- Job: the leg at the sitter's right that runs from the front of a glass-top desk to its rear foot, at 52° to the floor. It also holds up one side of a drawer box.
- Datum: the point where it crosses the other leg, which is welded to its outer face.
- Level top plate, 75 mm front to back by 25 mm, underside 352 mm above the datum; level foot cap 375 mm below it.
- Inner face, lower end: a stretcher seat 50 mm along the leg by 15 mm, with M6 bolts 300 and 330 mm down the leg.
- Inner face, upper end: the box side, with M6 bolts 210 and 330 mm up the leg.
- Every bolt runs in a steel sleeve, 12 mm outside and 15 mm long, welded in and dressed flush on both faces.
- Worst load: 1080 N up at the foot, 293 mm horizontally from the crossing.
- Indoors, damp-wiped, bright. 300 a year.

Bending in the plane of the crossed legs governs, so the tube stands on edge: 50 mm deep in that plane and 15 mm thick, which is also the sleeves' length. With a 2 mm wall its modulus is 2,680 mm³. The worst load gives 1080 x 293 / 2,680 = 118 MPa, well under the 205 MPa proof stress of stainless 304, so a thicker wall is not needed.

The tube is mitre-sawn level at both ends, where it measures 63 x 15 mm and fits under the top plate.

The wide walls stand 11 mm apart with nothing between them, and a tightened bolt would draw them together. Hence the sleeves. Each of the four positions has a 12.2 mm hole through both walls, opened to 15 mm at the outside by a 90° chamfer. The weld fills that chamfer and can be ground flush, so stretcher and box seat on a flat face. The holes lie on the centreline, where bending stress is least.

The model, in FreeCAD:

```python
"""Right edge leg."""

from math import radians, sin, tan
import FreeCAD as App
import Part
from FreeCAD import Vector

HEIGHT = 750
GLASS_T = 12
PAD_H = 3
PLATE_T = 4
TUBE_W, TUBE_H, TUBE_R = 50, 15, 2
WALL = 2
SLOPE = 52  # of the legs, to the floor
TOP_SPREAD = 550  # between rear and front plates
CAP_T = 2
GLIDE_T = 2
SIN, TAN = sin(radians(SLOPE)), tan(radians(SLOPE))
FOOT_Z = GLIDE_T + CAP_T
PLATE_Z = HEIGHT - GLASS_T - PAD_H - PLATE_T
CROSS_Z = PLATE_Z - TOP_SPREAD / 2 * TAN
LEG_UP, LEG_DOWN = (PLATE_Z - CROSS_Z) / SIN, (CROSS_Z - FOOT_Z) / SIN
LOW_AT = -315
BOLT_PITCH = 30
BOLTS = (-BOLT_PITCH / 2, BOLT_PITCH / 2)
LOW_BOLTS = [LOW_AT + x for x in BOLTS]
SIDE_BOLTS = (210, 330)  # up the right edge leg, into the box's side
SLEEVE_HOLE = 12.2
WELD_SINK = 15


def bar(w, h, length):
    return Part.makeBox(length, w, h, Vector(-length / 2, -w / 2, -h / 2))


def tube(w, h, length, wall):
    outer = bar(w, h, length)
    long_edges = [e for e in outer.Edges if abs(e.tangentAt(e.FirstParameter).x) > 0.99]
    bore = bar(w - 2 * wall, h - 2 * wall, length)
    return outer.makeFillet(TUBE_R, long_edges).cut(bore)


def leg(w, h, wall):
    """Along x from the crossing, mitred so that both ends lie level."""
    lean = h / TAN
    outline = Part.makePolygon([
        Vector(-LEG_DOWN + lean, -w, -h),
        Vector(LEG_UP + lean, -w, -h),
        Vector(LEG_UP - lean, -w, h),
        Vector(-LEG_DOWN - lean, -w, h),
        Vector(-LEG_DOWN + lean, -w, -h),
    ])
    mitred = Part.Face(outline).extrude(Vector(0, 2 * w, 0))
    return tube(w, h, 2 * (LEG_DOWN + h), wall).common(mitred)


holes = [*LOW_BOLTS, *SIDE_BOLTS]

result = leg(TUBE_H, TUBE_W, WALL)
for x in holes:
    result = result.cut(
        Part.makeCylinder(SLEEVE_HOLE / 2, TUBE_H, Vector(x, -TUBE_H / 2, 0), Vector(0, 1, 0))
    )
    for side in (-1, 1):
        # the sleeve's weld fills the chamfer
        sink = Part.makeCone(
            WELD_SINK / 2, 0, WELD_SINK / 2, Vector(x, side * TUBE_H / 2, 0), Vector(0, -side, 0)
        )
        result = result.cut(sink)

Part.show(result)
```
